- Top half of the 200 mm ball cage round a small indoor quadcopter. Datum: ball centre, z up, front toward −y.
- Four arm lips, 1.2 mm thick and centred on z 0, lie between this half and the lower one.
- Eight M2 screws with 4 mm heads run parallel to z, at (±37.5, −96) and the same points turned by 90°, 180° and 270°.
- Arm bows reach radius 98.05 up to z 1.8, within 28° of each diagonal.
- Blade tips sweep circles of radius 31.7 about (±40.5, ±40.5), near z 18.
- The lower half has a half-round port, 51 mm across, centred on each end of the x and y axes; the upper half must match it.
- Fastenings may stand 10 mm beyond the sphere.
- Landing on the crown brings 100 N, 25 N from each arm.
- The rotors need free air. 5,000 a year.

The cage must be open to air, tough, and clear of the blades. I mould it in PC-ABS with a 1.7 mm wall. The inside radius of 98.3 mm clears the arm bows by 0.23 mm and the blade tips by about 7.6 mm.

The rim starts at z 0.6, on top of the lips. Four 51 mm ports are centred on the equator, so this half forms the upper part of each, to match the lower half.

Openings low on the ball release with four side slides, and those near the crown with the mould's main opening. Their walls lean only where steel must draw, which leaves a draft of 2.9° or more. The eight lugs have seats open outward, so the same slides form them. Each leaves 1.2 mm under the screw head, and the lugs reach 6.8 mm past the sphere.

The crown has a 42 mm opening inside a narrow flat at z 97.3, where the gates sit. Rib strength in a fall remains to be tested.

The part in CadQuery (millimetres):

```python
"""Upper cage."""

import math
import cadquery as cq

BALL_R, CAGE_WALL = 100, 1.7
LIP = 1.2                           # the arms' clear lip between the halves
PORT_D, CROWN_D = 51, 42
CROWN_TOP = 97.3                    # a narrow flat for the gates
LUG_X, LUG_Y, LUG_D, LUG_TOP, LUG_SEAT = 37.5, 96, 7.4, 3.6, 1.8
LUG_POCKET = 4.1                    # clears a 4 mm screw head here; in the lower half it holds an M2 nut by its flats
SHUT_OFF = 4                        # draft aimed at on the openings' walls, where steel shuts on steel; those that lean most get 2.9
EGG = [(0, 19.7), (4.5, 21), (7.9, 25.3), (10.6, 31.5), (13.2, 38.5), (15.3, 45), (15.4, 49.3), (12.6, 53.2), (7, 55.5), (0, 56.2)]
BIG_OVAL = [(12.3, 21), (13.1, 16.2), (15.6, 12.3), (20.3, 10.3), (26, 10.7), (32, 13.2), (37, 17.6), (41.2, 24), (43.8, 32), (43.7, 38),
            (41, 43), (36, 46), (31, 46.6), (25, 45.1), (19.9, 41.2), (16, 35), (13.3, 27.8)]
LOW_OVAL = [(20.2, 5.1), (22.2, 3.1), (27, 2.3), (34.5, 2.2), (40, 2.7), (43.1, 4.6), (43.9, 7.4), (42.7, 10.1), (39.3, 11.4), (34, 10.9),
            (28, 9.2), (22.6, 7.2)]
CROWN_OVAL = [(3.5, 70), (4.6, 66), (7.6, 61.5), (12.5, 57), (19.5, 53.1), (29, 49.9), (37.5, 48.8), (42.3, 50.6), (43.2, 55), (41.3, 61),
              (35.5, 66.6), (25, 70.8), (13, 72.8), (6, 72.4)]
COLLAR_GUSSET = [(4.3, 19.2), (10.8, 16.4), (10.6, 27)]
DIAGONAL_GUSSET = [(36.9, 13.7), (53.1, 13.7), (45, 27)]
SHOULDER_GUSSET = [(18.6, 42.6), (26.6, 48.2), (17.6, 51.6)]
KNOT_GUSSET = [(45, 41.4), (50.4, 47), (39.6, 47)]
CROWN_GUSSET = [(-7.6, 57.7), (7.6, 57.7), (0, 67)]
TOP_GUSSET = [(45, 59.5), (67, 74.6), (23, 74.6)]
COLLAR_SLOT = (16.3, 17.9, 22, 53)                      # from and to, off the port's axis and round it
M2_CLEAR = 2.2


def sin(a):
    return math.sin(math.radians(a))


def cos(a):
    return math.cos(math.radians(a))


SIDE_PULL, POLAR_PULL = "side", "polar"


def on_ball(longitude, latitude):
    return cq.Vector(sin(longitude) * cos(latitude), -cos(longitude) * cos(latitude), sin(latitude))


def oval(points):
    curve = cq.Edge.makeSpline([cq.Vector(*p) for p in points], periodic=True)
    return [on_ball(p.x, p.y) for p in (curve.positionAt(k / 40) for k in range(40))]


def rounded_corners(corners, r):
    """Points round a small polygon on the ball, its corners rounded."""
    middle = sum(corners, cq.Vector()).normalized()
    flat = cq.Plane(origin=middle * BALL_R, normal=middle)
    rim = cq.Wire.makePolygon([flat.toLocalCoords(c * (BALL_R / c.dot(middle))) for c in corners], close=True)
    rim = rim.fillet2D(r, rim.Vertices())
    points, done, total = [], 0.0, rim.Length()
    for e in rim:
        length = e.Length()
        n = max(4, round(length / 1.5))
        points += [rim.positionAt((done + length * k / n) / total) for k in range(n)]
        done += length
    return [flat.toWorldCoords(p).normalized() for p in points]


def gusset(points, r=1.0):
    return rounded_corners([on_ball(*p) for p in points], r)


def collar_slot():
    near, far, a, b = COLLAR_SLOT
    spot = lambda off, turn: cq.Vector(sin(off) * cos(turn), -cos(off), sin(off) * sin(turn))
    mid, steps = (near + far) / 2, [a + 1.2 + (b - a - 2.4) * k / 10 for k in range(11)]
    return [*(spot(near, t) for t in steps), spot(near + 0.25, b - 0.2), spot(mid, b), spot(far - 0.25, b - 0.2),
            *(spot(far, t) for t in steps[::-1]), spot(far - 0.25, a + 0.2), spot(mid, a), spot(near + 0.25, a + 0.2)]


def arcs_of(ring, run, count=4):
    """A smooth closed line through the ring's points, in a few arcs."""
    n, ring = len(ring), ring + ring[:2]
    step = [b - a for a, b in zip(run, run[1:])]

    def heading(k):
        ahead = (ring[k + 1] - ring[k]) * (step[k - 1] / step[k])
        behind = (ring[k] - ring[(k - 1) % n]) * (step[k] / step[k - 1])
        return (ahead + behind) * (1 / (step[k] + step[k - 1]))

    ends = [k * n // count for k in range(count + 1)]
    return [cq.Edge.makeSpline(ring[a:b + 1], tangents=[heading(a), heading(b % n)], parameters=run[a:b + 1], scale=False)
            for a, b in zip(ends, ends[1:])]


def opening(rim, pull):
    """The steel of one opening. Its walls are radial, and lean only as far as the slide or the cavity needs to draw."""
    middle, leans = sum(rim, cq.Vector()).normalized(), []
    sense = math.copysign(1, sum(a.cross(b).dot(middle) for a, b in zip(rim, rim[1:] + rim[:1])))
    for before, p, after in zip(rim[-1:] + rim, rim, rim[1:] + rim[:1]):
        inward = p.cross((after - p).normalized() + (p - before).normalized()).normalized() * sense
        way = cq.Vector(0, 0, 1) if pull == POLAR_PULL else cq.Vector(1, 0, 0) if p.x > -p.y else cq.Vector(0, -1, 0)
        lean = (sin(SHUT_OFF) - inward.dot(way)) / p.dot(way)
        leans.append(inward * (-(lean + math.hypot(lean, 0.1)) / 2))
    rise = lambda r: [p * r + lean * (r - BALL_R + 0.75 * CAGE_WALL) for p, lean in zip(rim, leans)]
    inner, outer = rise(BALL_R - CAGE_WALL - 0.3), rise(BALL_R + 0.3)
    flat = lambda ring, level: [p * (level / p.dot(middle)) for p in ring]
    run = [0.0]
    for a, b in zip(rim, rim[1:] + rim[:1]):
        run.append(run[-1] + (b - a).Length * BALL_R)
    rings = (flat(inner, 0.85 * BALL_R), inner, outer, flat(outer, 1.03 * BALL_R))
    return cq.Solid.makeLoft([cq.Wire.assembleEdges(arcs_of(ring, run)) for ring in rings], True)


def all_round(solids):
    """The solids of one quarter, repeated at each port."""
    turned = [s.rotate(cq.Vector(0, 0, 0), cq.Vector(0, 0, 1), a) for a in range(0, 360, 90) for s in solids]
    return cq.Workplane("XY").newObject(turned)


def cage_openings():
    """Every opening of the half."""
    side, polar = (lambda rim: opening(rim, SIDE_PULL)), (lambda rim: opening(rim, POLAR_PULL))
    paired = [side(oval(BIG_OVAL)), side(oval(LOW_OVAL)), polar(oval(CROWN_OVAL)), side(gusset(COLLAR_GUSSET)), polar(gusset(SHOULDER_GUSSET, 1.2)),
              side(collar_slot())]
    port = cq.Plane(origin=(0, -90, 0), xDir=(0, 0, -1), normal=(0, -1, 0))
    single = [side(oval(EGG + [(-a, b) for a, b in EGG[-2:0:-1]])), side(gusset(DIAGONAL_GUSSET, 1.4)), polar(gusset(KNOT_GUSSET, 1.2)),
              cq.Solid.makeCone(PORT_D / 2 - 0.3, PORT_D / 2 + 0.3, 12).moved(cq.Location(port)),
              polar(gusset(CROWN_GUSSET, 1.2)), polar(gusset(TOP_GUSSET, 1.4))]
    return all_round(single + paired + [s.mirror("YZ") for s in paired])


def cage_lugs():
    """Eight lugs, each with an open seat for a screw head or a nut; they draw along their port's axis."""
    pocket = (
        cq.Workplane("XY", origin=(0, -LUG_Y - 8, LUG_SEAT))
        .box(LUG_POCKET, 8 + 2.4, LUG_TOP - LUG_SEAT, centered=(True, False, False))
        .edges("|Z").fillet(1.5)
    )
    lug = (
        cq.Workplane("XY", origin=(0, -LUG_Y - LUG_D / 2, LIP / 2))
        .box(LUG_D, LUG_D / 2 + 11, LUG_TOP - LIP / 2, centered=(True, False, False))
        .edges("|Z").fillet(LUG_D / 2 - 0.1)
        .cut(pocket)
        .cut(cq.Workplane("XY", origin=(0, -LUG_Y, 0)).circle(M2_CLEAR / 2).extrude(LUG_TOP))
    )
    return all_round([lug.translate((x, 0, 0)).solids().val() for x in (-LUG_X, LUG_X)])


def make_upper_cage():
    """A half ball with its lugs and openings."""
    height = BALL_R - (CROWN_TOP - 3)
    crown = cq.Solid.makeCone(CROWN_D / 2 + 0.2, CROWN_D / 2 + 0.2 - height * math.tan(math.radians(SHUT_OFF)), height)
    return (
        cq.Workplane("XY").sphere(BALL_R)
        .intersect(
            cq.Workplane("XY", origin=(0, 0, LIP / 2))
            .box(3 * BALL_R, 3 * BALL_R, CROWN_TOP - LIP / 2, centered=(True, True, False))
        )
        .union(cage_lugs())
        .cut(cq.Workplane("XY").sphere(BALL_R - CAGE_WALL))
        .cut(cq.Workplane(obj=crown).translate((0, 0, CROWN_TOP - 3)))
        .cut(cage_openings())
    )


result = make_upper_cage()
```
